The underside of a survey aircraft's one-piece wing, bonded to ribs, spar, stringers and upper skin. Datum: parting plane, x forward, y left, in mm.

- Edges shared with the upper skin: nose x = 10 + 160(1 - |y/1000|^2.1)^(1/2.1); rear x = 10 - 108(1 - |y/1000|^2.35)^(1/2.35).
- The ribs set the inner depth: 0.036·c·w·√(1 - w⁶), where c is the chord and w falls from 1 at the nose to 0 at 62% chord; level behind.
- Ailerons 580 long hinge from (-31, ±200) to (-17, ±780).
- 7 mm screw sleeves at (94.9, ±46.5) and (-50, ±46.5).
- Contact block 10 × 24 at (26, 0).
- Access 31 × 48 at (38.5, ±261); 45 × 63 at (27.7, ±367), turned with the hinge.
- Air load about 600 Pa at 6 g; -40 to +40 °C.
- The spar's caps are carbon; all bonds cure at 40 °C.
- A satellite receiver sits inside.
- 60 a year, without costly tooling.

A 2 m shell at 60 a year, with a receiver behind it, points to polycarbonate, vacuum-formed over one mould and trimmed on the router. It lets radio through and stays tough in the cold. The spar carries the bending, and ribs and stringers hold the section, so 0.5 mm is enough between them. Polycarbonate moves about 0.07 mm per metre and degree, and the carbon caps hardly at all. Bonded at room temperature, so thin a skin would buckle into waves at +40 °C; cured at 40 °C, it is only drawn taut by the cold, by about 0.6% at -40 °C, far below its yield at about 6%.

The shape is kind to forming. The hollow is only about 6.6 mm deep at the root, and the skin is flat behind 62% of the chord, so the sheet stretches little and lifts off easily.

All openings are routed in one direction, square to the parting plane. The sleeves get 8 mm holes and the contact block 11 × 25 mm, so neither fixes the skin's position. Each aileron bay starts 0.8 mm ahead of the hinge line and runs 1.5 mm past the aileron at both ends. The corners of bays and wells have a 2.2 mm radius, which a 4 mm cutter can follow and which spares the thin sheet a sharp notch.

The model, in CadQuery:

```python
"""Lower wing skin."""

import math
import cadquery as cq

SKIN = 0.5
GLUE = 0.1  # bond line
HALF_SPAN = 1000
WING_TIP_X = 10
WING_NOSE, WING_AFT = 160, 108  # root chord ahead of and behind the tips
WING_NOSE_CURVE, WING_AFT_CURVE = (2.1, 2.1), (2.35, 2.35)  # powers of the two edges; 2 is an ellipse
WING_BELLY, WING_HEEL = 0.036, 0.62  # lower surface: its depth, and where it turns flat
INCIDENCE = 2
WING_SCREW_X, WING_SCREW_Y = (95, -50), 46.5
LIMITER_D = 7
PLUG_X = 26
PLUG = (10, 24)
SENSOR_X = 38.5
SENSOR_Y = 261
SENSOR_WELL = (31, 48)
AILERON_X, AILERON_Y, AILERON_L, AILERON_SWEEP = -31, 200, 580, 1.4
AILERON_GAP = 1.5
HINGE_GAP = 0.8
WING_SERVO_X = 47.5
WING_SERVO_Y = 190
WELL_W, WELL_Z = 45, (-53, 10)  # servo well, along the case and along its shaft
SERVO_OFFSET = 7.5
FRAME_RIM = 5.6


def sin(a):
    return math.sin(math.radians(a))


def cos(a):
    return math.cos(math.radians(a))


WING_TIP_TURN = 88.5
HINGE_IN_WING = cq.Location((AILERON_X, AILERON_Y, 0), (0, 0, 1), -AILERON_SWEEP)


def at(place, x=0.0, y=0.0, z=0.0):
    return (place * cq.Location((x, y, z))).toTuple()[0]


def steps(a, b, count):
    return [a + (b - a) * k / count for k in range(count + 1)]


def taper(share, powers):
    return (1 - abs(share) ** powers[0]) ** (1 / powers[1])


def wing_edges(y):
    return WING_TIP_X + WING_NOSE * taper(y / HALF_SPAN, WING_NOSE_CURVE), WING_TIP_X - WING_AFT * taper(y / HALF_SPAN, WING_AFT_CURVE)


def wing_lower(y):
    """The inside of the skin at one station: its nose, the heel where it meets the parting plane, the trailing edge, and its depth at any x."""
    front, edge = wing_edges(y)
    nose, chord = front - SKIN, front - edge
    heel = front - WING_HEEL * chord
    fade = math.tanh(chord / 15) ** 2  # the hollow closes at a tip

    def depth(x):
        u = min(max((nose - x) / (nose - heel), 0), 1)
        return fade * chord * WING_BELLY * (1 - u) * math.sqrt(1 - (1 - u) ** 6)

    return nose, heel, edge, depth


def wing_bottom(x, y):
    return -wing_lower(y)[3](x)


WING_STATIONS = [HALF_SPAN * sin(a) for a in steps(-WING_TIP_TURN, WING_TIP_TURN, 44)]


def inner_points(station, count=16):
    nose, heel, _, depth = station
    xs = [nose + (heel - nose) * (1 - cos(a)) for a in steps(0, 90, count)]
    return [(x, depth(x)) for x in xs]


def curve(points, y):
    return cq.Edge.makeSpline([cq.Vector(x, y, -z) for x, z in points], parameters=list(range(len(points))))


def line(a, b, y):
    return cq.Edge.makeLine(cq.Vector(a[0], y, -a[1]), cq.Vector(b[0], y, -b[1]))


def skin_section(y):
    """The skin cut across: the hollow, the wall over it, and the flat land out to the trailing edge."""
    station = wing_lower(y)
    nose, heel, edge, _ = station
    inner = inner_points(station)
    normals = [cq.Vector(b[1] - a[1], a[0] - b[0], 0).normalized() for a, b in zip(inner, inner[2:])]
    outer = [(nose + SKIN, 0), *((x + SKIN * n.x, z + SKIN * n.y) for (x, z), n in zip(inner[1:], normals)), (heel, SKIN)]
    return cq.Wire.assembleEdges([
        curve(outer, y),
        line(outer[-1], (edge, SKIN), y),
        line((edge, SKIN), (edge, 0), y),
        line((edge, 0), inner[-1], y),
        curve(inner[::-1], y),
        line(inner[0], outer[0], y),
    ])


WING_SCREWS = [(x, s * WING_SCREW_Y) for x in WING_SCREW_X for s in (1, -1)]
BELLY_SLOPE = math.degrees(math.atan(WING_BELLY / WING_HEEL))
_well = at(HINGE_IN_WING, WING_SERVO_X, WING_SERVO_Y)
SERVO_IN_WING = (
    HINGE_IN_WING
    * cq.Location((WING_SERVO_X, WING_SERVO_Y, wing_bottom(_well[0], _well[1]) + FRAME_RIM + GLUE), (0, 1, 0), BELLY_SLOPE)
    * cq.Location((0, 0, 0), (1, 0, 0), -90.0)
)


def rounded_cutter(place, length, width):
    return cq.Workplane(cq.Plane(place)).box(length, width, 80).edges("|Z").fillet(2.2)


def aileron_bay():
    """What is routed out of the wing skin for one aileron."""
    place = HINGE_IN_WING * cq.Location((HINGE_GAP - WING_AFT, AILERON_L / 2, 0))
    return rounded_cutter(place, 2 * WING_AFT, AILERON_L + 2 * AILERON_GAP)


def servo_well():
    x, y, _ = at(SERVO_IN_WING, SERVO_OFFSET, FRAME_RIM + GLUE + SKIN / 2, sum(WELL_Z) / 2)
    return rounded_cutter(cq.Location((x, y, 0), (0, 0, 1), -AILERON_SWEEP), WELL_W, WELL_Z[1] - WELL_Z[0])


def wing_screw_holes():
    """Where the four upright wing screws pass the skin, in the wing's own plan."""
    return [((x + wing_bottom(x, y) * sin(INCIDENCE)) / cos(INCIDENCE), y) for x, y in WING_SCREWS]


skin = cq.Workplane(obj=cq.Solid.makeLoft([skin_section(y) for y in WING_STATIONS]))

for cutter in (
    aileron_bay(),
    servo_well(),
    rounded_cutter(cq.Location((SENSOR_X, SENSOR_Y, 0)), *SENSOR_WELL),
):
    skin = skin.cut(cutter).cut(cutter.mirror("XZ"))

screw_holes = cq.Workplane("XY").pushPoints(wing_screw_holes()).circle(LIMITER_D / 2 + 0.5).extrude(40, both=True)
plug_hole = rounded_cutter(cq.Location((PLUG_X, 0, 0)), PLUG[0] + 1, PLUG[1] + 1)

result = skin.cut(screw_holes).cut(plug_hole)
```
